The rear end of a welding torch's removable neck needs a contact piece for 500 A that also seals the gas. Use z in mm, forward from the wrist's front face, and angles from the side toward which the neck bends.

The socket in the torch: 12.5 bore behind, then a cone of 15° half-angle opening to 18 at z 108.5, then 18 straight to z 130. Two M6 screws with cone points come in at z 111.5, at 10° and 280°; their 1.5 tips stop at radius 6.9. A fixed 4 mm pin at 180°, z 112, reaches in to radius 6.9. The back of the socket is free from z 90.

The neck's copper tube, 14 outside and 7 inside, ends at z 118 and must join for good. A 4.6 wire liner runs through, with gas round it at 0.5 bar. The neck is changed often. 600 needed yearly.

The plug fits a cone, a seal bore and a tube on one axis, so it is turned from copper bar. An M14 × 1 thread joins it to the tube, locked with soft solder. Brazing would anneal the copper and let the screws dent it. At the thread's undercut 95 mm² remain, or 5.3 A/mm².

Less the keyway, the cone gives about 470 mm² of contact. The dimples lie at z 111.9, 0.4 mm ahead of the screws, so the points bear on their rear flanks and draw the plug into the cone. Each is 3.2 mm deep and leaves 2.25 mm to the gas bore.

Two grooves in the 12.44 mm tail take O-rings of 1.5 mm cord in 1.25 mm of room. The keyway is 4.02 mm wide and open to the rear, so the plug slides over the pin and the bend always returns to its plane. Its floor is 0.2 mm clear of the pin. The 7 mm bore, chamfered at the tail, carries on the tube's gas way.

CAD program (OpenSCAD, mm):

```openscad
/* Neck plug. It is screwed home on the conductor and locked with soft solder, so its copper keeps the hardness of the drawn bar. */

$fn = 96;
eps = 0.01;

SLIP = 0.04;
BREAK = 0.5;
BORE_BREAK = 1;
DOWEL_D = 4;
CORD_GROOVE = 2;
NECK_CLOCK = 15;
LOCK_Z = 111.5;
LOCK_ANGLES = [25, 295];
BLOCK_FRONT = 130;
SOCKET_D = 18;
SEAL_BORE = 12.5;
GAS_BORE = 7;
SEAT_ANGLE = 15;  // the cone on which the current passes from block to plug
SEAT_FRONT = 108.5;
NECK_KEY_Z = 112;
NECK_KEY_TIP = 6.9;
KEYWAY_W = DOWEL_D + 0.02;
LOCK_TIP = 6.9;
POINT_D = 1.5;
DRAW = 0.4;
PLUG_TAIL = 90.5;
PLUG_RING_D = 10;
PLUG_RINGS = [93, 96.5];
CONDUCTOR_REAR = 118;
CONDUCTOR_D = 14;

// The face to revolve: corners are [diameter, z].
module half_section(corners)
    polygon([for (c = corners) [c[0] / 2, c[1]]]);

// The half section of a plain ring or groove.
module band(bore, outside, rear, front)
    half_section([[bore, rear], [outside, rear], [outside, front], [bore, front]]);

// Of a cone between two diameters, at that half angle.
function cone_length(large, small, angle) = (large - small) / 2 / tan(angle);

// A place on a cylinder, with its z axis pointing outward.
module radial(angle, radius, z)
    rotate([0, 0, angle]) translate([radius, 0, z]) rotate([0, 90, 0]) children();

// Where the cone of block and plug has that diameter.
function seat_z(d) = SEAT_FRONT - cone_length(SOCKET_D, d, SEAT_ANGLE);

PLUG_KEYWAY_FLOOR = NECK_KEY_TIP - 0.2;
NECK_RELIEF_W = 2;
DIMPLE_ANGLES = [for (angle = LOCK_ANGLES) angle - NECK_CLOCK];
DIMPLE_Z = LOCK_Z + DRAW;
DIMPLE_DEPTH = SOCKET_D / 2 - LOCK_TIP + POINT_D / 2 + DRAW;

tail = SEAL_BORE - 0.06;
body = SOCKET_D - SLIP;
undercut = CONDUCTOR_D + 0.2;
thread_end = CONDUCTOR_REAR + NECK_RELIEF_W;

module blank()
    rotate_extrude()
        half_section([
            [GAS_BORE, PLUG_TAIL + BORE_BREAK],
            [GAS_BORE + 2 * BORE_BREAK, PLUG_TAIL],
            [tail - 2 * BREAK, PLUG_TAIL],
            [tail, PLUG_TAIL + BREAK],
            [tail, seat_z(tail)],
            [body, seat_z(body)],
            [body, BLOCK_FRONT],
            [CONDUCTOR_D, BLOCK_FRONT],
            [CONDUCTOR_D, thread_end],
            [undercut, thread_end],
            [undercut, CONDUCTOR_REAR],
            [GAS_BORE, CONDUCTOR_REAR]
        ]);

module dimple()
    translate([0, 0, -DIMPLE_DEPTH])
        cylinder(h = DIMPLE_DEPTH, r1 = 0, r2 = DIMPLE_DEPTH);

module keyway() {
    reach = NECK_KEY_Z + BREAK - seat_z(tail);
    linear_extrude(DOWEL_D)
        hull()
            for (x = [-reach, reach])
                translate([x, 0]) circle(d = KEYWAY_W);
}

difference() {
    blank();
    for (z = PLUG_RINGS)
        rotate_extrude()
            band(PLUG_RING_D, SOCKET_D + eps, z - CORD_GROOVE / 2, z + CORD_GROOVE / 2);
    for (angle = DIMPLE_ANGLES)
        radial(angle, SOCKET_D / 2, DIMPLE_Z) dimple();
    radial(180, PLUG_KEYWAY_FLOOR, seat_z(tail)) keyway();
}
```
